- The disc turns with a motor's shaft and is clamped between two steel plates to hold the shaft still.
- Clamping force is 120 N; it must hold 1.27 N m even when the friction value drops to 0.28.
- Datum: the fixed plate's rubbing face, z = 0, toward the moving plate, which stands at z = 3.0 when closed.
- The fixed plate is 2.9 mm thick with a 31 mm bore; the moving one has a 16 mm bore.
- Three posts stand round the disc, their inner sides 20.7 mm from the axis.
- It slides on a steel hub with 16 outside teeth, 21 mm in diameter at the root and 24 mm at the tip, each tooth 2.4 mm wide at the root and 1.4 mm at the tip, from z = -4.3 to 2.2. The teeth taper over the last 0.6 mm, and the disc is pushed over that end unseen.
- 20,000 a year.

Torque grows with radius, so the rubbing ring lies as far out as the posts allow: 37 to 41 mm in diameter, 0.2 mm inside them. Its mean radius is 19.5 mm, and two faces give 2 × 0.28 × 120 × 0.0195 = 1.31 N m while the disc is new. The springs lose 33 N per millimetre of wear, so at the wear limit, 0.1 mm off the disc, 116.7 N hold 2 × 0.28 × 116.7 × 0.0195 = 1.274 N m, which is just enough. A wider ring, from 35 mm, has a mean radius of 19 mm: it would hold 1.28 N m when new but only 1.24 N m at the wear limit, which is 0.03 short. Inside the ring both faces are relieved by 0.3 mm, so contact cannot creep inward.

The disc is hot-pressed from a phenolic friction compound, teeth included, then faced to 3.0 mm because its thickness sets the brake's air gap.

Such a compound is weak in thin teeth. A 29 mm boss, 2 mm high, reaches into the fixed plate's bore and lengthens them. Full flanks then meet over 3 mm. At 1.27 N m the 16 teeth see under 3 MPa if they share the load. They have about 0.1 mm of play to slide, and a 0.6 mm lead-in at the boss's end to find the hub.

The part in CadQuery (millimetres):

```python
"""Friction disc."""

import math
import cadquery as cq

DISC = (37, 41, 3, 0.3)  # friction face's inner and outer diameter, thickness, relief inside it; the posts stand 0.2 outside its rim
DISC_BOSS = (29, 2)  # diameter and height; it lengthens the teeth
SPLINE = (16, 21, 24, 2.4, 1.4)  # teeth, root and tip diameter, a tooth's width at root and tip
SPLINE_PLAY = 0.1
SPLINE_LEAD_IN = 0.6  # on tips and flanks of hub and disc


def polar(radius, angle):
    return radius * math.cos(math.radians(angle)), radius * math.sin(math.radians(angle))


def spline_outline(play=0):
    teeth, root, tip, root_w, tip_w = SPLINE
    flanks = [(root, -root_w - play), (tip, -tip_w - play), (tip, tip_w + play), (root, root_w + play)]
    points = [polar(d / 2 + play, k * 360 / teeth + math.degrees(w / d)) for k in range(teeth) for d, w in flanks]
    return cq.Sketch().polygon([*points, points[0]]).vertices().fillet(0.3).reset()


def disc_profile():
    (inner, outer, thick, relief), (boss, high) = DISC, DISC_BOSS
    return [(0, -high), (boss / 2 - 0.2, -high), (boss / 2, relief), (inner / 2 - relief, relief), (inner / 2, 0), (outer / 2, 0), (outer / 2, thick), (inner / 2, thick), (inner / 2 - relief, thick - relief), (0, thick - relief)]


bore = cq.Workplane("XY").placeSketch(spline_outline(SPLINE_PLAY)).extrude(DISC[2], both=True)
lead_in = (
    cq.Workplane("XY")
    .placeSketch(
        spline_outline(SPLINE_PLAY + SPLINE_LEAD_IN).moved(cq.Location((0, 0, -DISC_BOSS[1]))),
        spline_outline(SPLINE_PLAY).moved(cq.Location((0, 0, SPLINE_LEAD_IN - DISC_BOSS[1]))),
    )
    .loft(ruled=True)
)

disc = (
    cq.Workplane("XZ")
    .polyline(disc_profile())
    .close()
    .revolve(360, (0, 0, 0), (0, 1, 0))
    .cut(bore)
    .cut(lead_in)
)

result = disc
```
